Two of these per vacuum source, 80 a year, carry cooling water at 6 bar and 30 l/h through the mounting flange, from a compression union in air to a water line in vacuum. The flange is 16.3 mm thick here with a 6.1 mm hole; measured from its back face, the water line (4 mm outside, 2 mm bore) ends 13.5 mm forward on the hole's axis, and the union, 41 mm long and 16.2 mm over its corners, grips 15 mm of straight 6 mm tube. Alongside, with its axis parallel to the hole's and 21.2 mm away, stand a port flange 33.8 mm across that reaches 7.5 mm back and a 27 mm connector from 18 to 63 mm back.

The union decides the shape. On a straight stub its corners, 8.1 mm from the axis, would cut 0.4 mm into the connector (21.2 − 13.5 − 8.1). So the tube runs straight past the port flange, clearing it by about 1.3 mm, then bends 30° away. That leaves about 11.5 mm between union and connector.

It is 316L tube, 6 × 1.5 mm, which welds to the flange and stands water. The bend radius is 18 mm, three diameters, so the tube keeps its round section. The tail keeps 29 mm straight, and the union needs 15 mm.

The thick wall serves the front end. A socket 4.1 mm wide and 5 mm deep is drilled into the 3 mm bore, which leaves a shoulder for the water line to stop on and a 0.95 mm wall around it for the weld.

The model, in build123d:

```python
"""Water stub. The origin is the centre of its front end, 18.5 mm forward of the flange's back face; +z points forward, into the vacuum."""

from math import cos, radians, sin
from build123d import *

LINE_HOLE = 4.1
LINE_SOCKET = 5
STUB_D = 6
STUB_WALL = 1.5
STUB_LEG = 52
STUB_TAIL = 34
STUB_BEND = 30
STUB_R = 18


def make_wire(path, d, bore=0):
    with BuildPart() as wire:
        with BuildSketch(Plane(origin=path @ 0, z_dir=path % 0)):
            Circle(d / 2)
            if bore:
                Circle(bore / 2, mode=Mode.SUBTRACT)
        sweep(path=path)
    return wire.part


def bent(corners, radius):
    with BuildLine() as path:
        FilletPolyline(*corners, radius=radius)
    return path.wire()


STUB_WAY = Vector(sin(radians(STUB_BEND)), 0, -cos(radians(STUB_BEND)))
STUB_CORNERS = [Vector(0, 0, 0), Vector(0, 0, -STUB_LEG), Vector(0, 0, -STUB_LEG) + STUB_WAY * STUB_TAIL]

tube = make_wire(bent(STUB_CORNERS, STUB_R), STUB_D, STUB_D - 2 * STUB_WALL)
with BuildPart() as stub:
    add(tube)
    Hole(LINE_HOLE / 2, LINE_SOCKET)

result = stub.part
```
